- Closes the cable side of a robot's upper arm at the elbow. Fitters take it off to reach the connectors behind it.
- Datum: elbow axis, on the arm's flat seat; x forward, z up.
- The seat's outer edge is an arc of 62.5 mm radius about the axis at the top, and one of 55 mm about (−21.5, −156) at the bottom, with smooth flanks between.
- Eight M4 threads, 11 mm deep, at (−56.8, 13.1), (0, 58.3), (57.6, 9.1), (−69, −72), (37, −80), (−71.9, −162.2), (−21.5, −206.8) and (28.4, −165.7). A 0.5 mm gasket lies on the seat.
- A moving loop of cables stands up to 13 mm above the seat, but no more than 10 within 15 mm of the elbow axis.
- The connectors sit on a bracket at z = −138, from x = −65 to 23. With them it stands up to 11.5 mm above the seat.
- Users clamp hoses outside with two M4 screws 19 mm apart.
- Nothing may stand more than 37 mm above the seat.
- Knocks, dust, splashes. 300 a year.

Here a shell has to follow a curved outline, take knocks and hold threads. A sand casting in A356 with one core does that at 300 a year without costly tooling. Its seat and holes are milled, and it is tumbled and painted.

The top is 19 mm above the arm's seat and the wall there is 4 mm, so the cables have 15 mm where they need 13. The connectors' bracket has about 2 mm to spare on either side. The edge curves inward towards the top, so there is no sharp corner to catch except at the screws. At the seat the rim is about 8 mm wide, enough for the gasket.

The eight screws stand in Ø15 bosses. Their heads are sunk in Ø8 counterbores and bear 6 mm above the arm's seat, so an M4 × 16 has 10 mm in the thread. The counterbores break out through the curved edge, and there the heads stand about 1 mm proud of the side.

The hose clamps get an oval pad, 4 mm proud of the top. The metal under it is 10.5 mm thick, so the two 6 mm threads stay blind and let no dust in. It sits over the elbow axis and leaves the cables 12.5 mm there.

The part in FreeCAD (millimetres):

```python
"""Left elbow cover. The origin lies on the shoulder axis, in the robot's middle plane; x is forward, z up and y out of the arm.
The elbow axis is at x = 0, z = 340, and the arm's seat at y = 103."""

import math
import FreeCAD as App
import Part
from FreeCAD import Vector

ARM = 340  # shoulder axis to elbow axis
STOCK = 2  # left on a casting where it is machined
SQUEEZED = 0.4
M, PITCH, CLEAR, HEAD = 4, 0.7, 4.5, 7
OUT = Vector(0, 1, 0)


def polar(r, angle):
    return r * math.cos(math.radians(angle)), r * math.sin(math.radians(angle))


PAD_HOLES = 19
COVER_WALL = 4
ARM_SEAT = 103
CHEEK_TOP, CHEEK_LOW, CHEEK_LOW_AT = 62.5, 55, (-21.5, 184)  # radius about the elbow axis; radius and centre of the lower end
CHEEK_BACK, CHEEK_FRONT = [(-68.5, 305), (-73.5, 262), (-76.2, 221)], [(34.8, 219), (40.5, 257), (50.5, 293)]
CHEEK_ROWS = [(0, -3.3, 24), (45, -2.3, 23), (62, -1.8, 19), (69, -1.5, 11.5), (77, -1.2, 7), (88, -0.7, 3), (103, 0, 0), (111, 1.2, 0), (117, 4.5, 0),
              (120.6, 10.5, 0), (122, 20, 0)]  # y, drawn in by, chin
CHEEK_RIM = 8.3
ARM_SCREWS = [(x, ARM + z) for x, z in (polar(58.3, a) for a in (167, 90, 9))] + [(-69, 268), (37, 260)]
ARM_SCREWS += [(CHEEK_LOW_AT[0] + x, CHEEK_LOW_AT[1] + z) for x, z in (polar(50.8, a) for a in (187, 270, 349))]
ARM_SCREW_SEAT, ARM_BOSS = 109, 15


def even(rows, count):
    """Rows at even steps, on curves that pass through the given ones and never overshoot them."""
    steps = [math.hypot(b[0] - a[0], max(abs(v - u) for u, v in zip(a[1:4], b[1:4]))) for a, b in zip(rows, rows[1:])]
    rates = [[(v - u) / h for u, v in zip(a, b)] for a, b, h in zip(rows, rows[1:], steps)]
    slopes = [rates[0], *([2 * p * q / (p + q) if p * q > 0 else 0 for p, q in zip(a, b)] for a, b in zip(rates, rates[1:])), rates[-1]]
    out = []
    for i in range(count):
        s, k = i * sum(steps) / (count - 1), 0
        while k < len(steps) - 1 and s > steps[k]:
            s, k = s - steps[k], k + 1
        t, h = s / steps[k], steps[k]
        out.append([(1 + 2 * t) * (1 - t) ** 2 * a + t * (1 - t) ** 2 * h * p + t * t * (3 - 2 * t) * b + t * t * (t - 1) * h * q
                    for a, b, p, q in zip(rows[k], rows[k + 1], slopes[k], slopes[k + 1])])
    return out


def slot(length, width, z):
    r = width / 2
    c = length / 2 - r
    return Part.Wire([
        Part.LineSegment(Vector(-c, -r, z), Vector(c, -r, z)).toShape(),
        Part.Arc(Vector(c, -r, z), Vector(c + r, 0, z), Vector(c, r, z)).toShape(),
        Part.LineSegment(Vector(c, r, z), Vector(-c, r, z)).toShape(),
        Part.Arc(Vector(-c, r, z), Vector(-c - r, 0, z), Vector(-c, -r, z)).toShape(),
    ])


def pad(place, length, width, height, foot=4):
    """An oval pad whose top lies at the place."""
    drop = height + foot
    grow = 2 * drop * math.tan(math.radians(6))
    oval = Part.makeLoft([slot(length, width, 0), slot(length + grow, width + grow, -drop)], True, True)
    oval.Placement = place
    return oval


def cheek(y, less, chin=0):
    """The side view of the elbow fork at y, drawn in by less."""
    (x0, z0), low = CHEEK_LOW_AT, CHEEK_LOW - less
    points = [(x, ARM + z) for x, z in (polar(CHEEK_TOP - less, a) for a in range(-12, 175, 31))] + [(x + less, z) for x, z in CHEEK_BACK]
    points += [(x0 + x, z0 + z * (low + chin) / low) for x, z in (polar(low, a) for a in range(180, 361, 30))] + [(x - less, z) for x, z in CHEEK_FRONT]
    curve = Part.BSplineCurve()
    curve.interpolate(Points=[Vector(x, y, z) for x, z in points], PeriodicFlag=True,
                      Parameters=[float(i) for i in range(len(points) + 1)])
    return Part.Wire([curve.toShape()])


def loft(sections):
    return Part.makeLoft(sections, True, False, False, 8)


ELBOW_COVER_PAD = App.Placement(Vector(1, 126, ARM - 1),
                                App.Rotation(Vector(1, 0, 0), -90) * App.Rotation(Vector(0, 0, 1), 17))

seat = ARM_SEAT + SQUEEZED
low, top = seat - STOCK, CHEEK_ROWS[-1][0] - COVER_WALL

# The room inside, round the screw bosses and the metal behind the pad
room = loft([cheek(y, CHEEK_RIM + less)
             for y, less in even([(low - 1, -0.3), (110, 0.4), (top - 2.5, 2), (top - 0.6, 5.5), (top, 10)], 10)])
boss_top = ARM_BOSS / 2 + 24 * math.tan(math.radians(2))
room = room.cut([Part.makeCone(ARM_BOSS / 2, boss_top, 24, Vector(x, low - 2, z), OUT) for x, z in ARM_SCREWS])
behind = ELBOW_COVER_PAD * App.Placement(Vector(0, 0, -10.5), App.Rotation(Vector(1, 0, 0), 180))
room = room.cut(pad(behind, 29, 11, 3, 2))

# The skin, from the seat outward
form = loft([cheek(y, less, chin) for y, less, chin in even(CHEEK_ROWS, 24)])
skin = form.common(Part.makeBox(240, 130 - seat, 400, Vector(-120, seat, 50)))
skin = skin.fuse(pad(ELBOW_COVER_PAD, 29, 11, 4, 2)).removeSplitter()
cover = skin.cut(room)

# Counterbores
cover = cover.cut([Part.makeCylinder((HEAD + 1) / 2, 11, Vector(x, ARM_SCREW_SEAT, z), OUT) for x, z in ARM_SCREWS])

# Screw holes
cover = cover.cut([Part.makeCylinder(CLEAR / 2, ARM_SCREW_SEAT - ARM_SEAT, Vector(x, seat, z), OUT) for x, z in ARM_SCREWS])

# Pad holes: two blind threads for the user's hose clamps
depth = 1.5 * M
pilot_depth = depth + 2.5 * PITCH
core = M / 2 - PITCH / 2
down = Vector(0, 0, -1)
for k in (-1, 1):
    tap = Part.makeCylinder(M / 2, depth, Vector(0, 0, 0), down).fuse([
        Part.makeCylinder(core, pilot_depth, Vector(0, 0, 0), down),
        Part.makeCone(core, 0, 0.36 * core, Vector(0, 0, -pilot_depth), down),
    ])
    tap.Placement = ELBOW_COVER_PAD * App.Placement(Vector(k * PAD_HOLES / 2, 0, 0), App.Rotation())
    cover = cover.cut(tap)

result = cover
Part.show(result)
```
